Each of a gripper's two aluminium fingers needs a hard face toward the microplate. On one line, 4 mm above the finger's lower edge, are M2 threads at 0 and 12 mm and holes for pointed M3 screws at −16, −8 and 18 mm. The finger's face runs from −19 to 21 mm. The points do the gripping and stand 4 mm out of that face; at least 1.5 mm of them must stay free. A plate that arrives askew should slide on the pad and not scrape the finger. The lower edge passes 1 mm above a shelf, so nothing may hang below it. The same pad should fit left and right. 200 a year.

A flat strip of stainless 304 is hard and smooth enough for a plastic plate to slide on, and it needs no coating that could wear. At 2 mm thick it leaves 2 mm of each point free and still sinks the M2 countersunk heads fully.

It covers the finger's whole 40 mm face. Being 8 mm high about the line of holes, it ends flush with the finger's lower edge.

One finger uses two points and the other only one, but the pad has all three 3.2 mm holes. Since every hole lies on the centreline, the same piece fits either hand. The outline and holes are laser-cut with 1 mm corners, and the two screw holes are countersunk in a jig.

The model, in FreeCAD:

```python
"""Finger pad. Origin in the middle of the face that lies on the finger, z toward the microplate; x = 0 is the brief's 1 mm.
PAD_AT, PAD_SCREWS and POINT_Y count along the finger from the gripper's own zero, where the brief's 0 is -78."""

import FreeCAD as App
import Part
from FreeCAD import Vector

PAD = (40, 8, 2)
PAD_AT = (-77, -25)
PAD_SCREWS = (-78, -66)
POINT_Y = {1: (-94, -60), -1: (-86,)}
CLEARANCE = {2: 2.4, 2.5: 2.9, 3: 3.4, 4: 4.5, 5: 5.5, 6: 6.6}
UP = Vector(0, 0, 1)


def hole(shape, points, way, d, depth):
    """Round holes in a face that looks along way."""
    return shape.cut([Part.makeCylinder(d / 2, depth, p - way * depth, way) for p in points])


def countersink(shape, points, way, d, mouth):
    depth = (mouth - d) / 2
    return shape.cut([Part.makeCone(d / 2, mouth / 2, depth, p - way * depth, way) for p in points])


def sunk(shape, points, way, m, depth):
    """Holes for countersunk screws, ISO 10642."""
    shape = hole(shape, points, way, CLEARANCE[m], depth)
    return countersink(shape, points, way, CLEARANCE[m], 2.24 * m + 0.2)


POINTS = [y for ys in POINT_Y.values() for y in ys]

pad = Part.makeBox(*PAD, Vector(-PAD[0] / 2, -PAD[1] / 2, 0))
pad = pad.makeFillet(1, [e for e in pad.Edges if e.BoundBox.ZLength > PAD[2] / 2])
pad = sunk(pad, [Vector(y - PAD_AT[0], 0, PAD[2]) for y in PAD_SCREWS], UP, 2, PAD[2])
pad = hole(pad, [Vector(y - PAD_AT[0], 0, PAD[2]) for y in POINTS], UP, 3.2, PAD[2])

result = pad
Part.show(result)
```
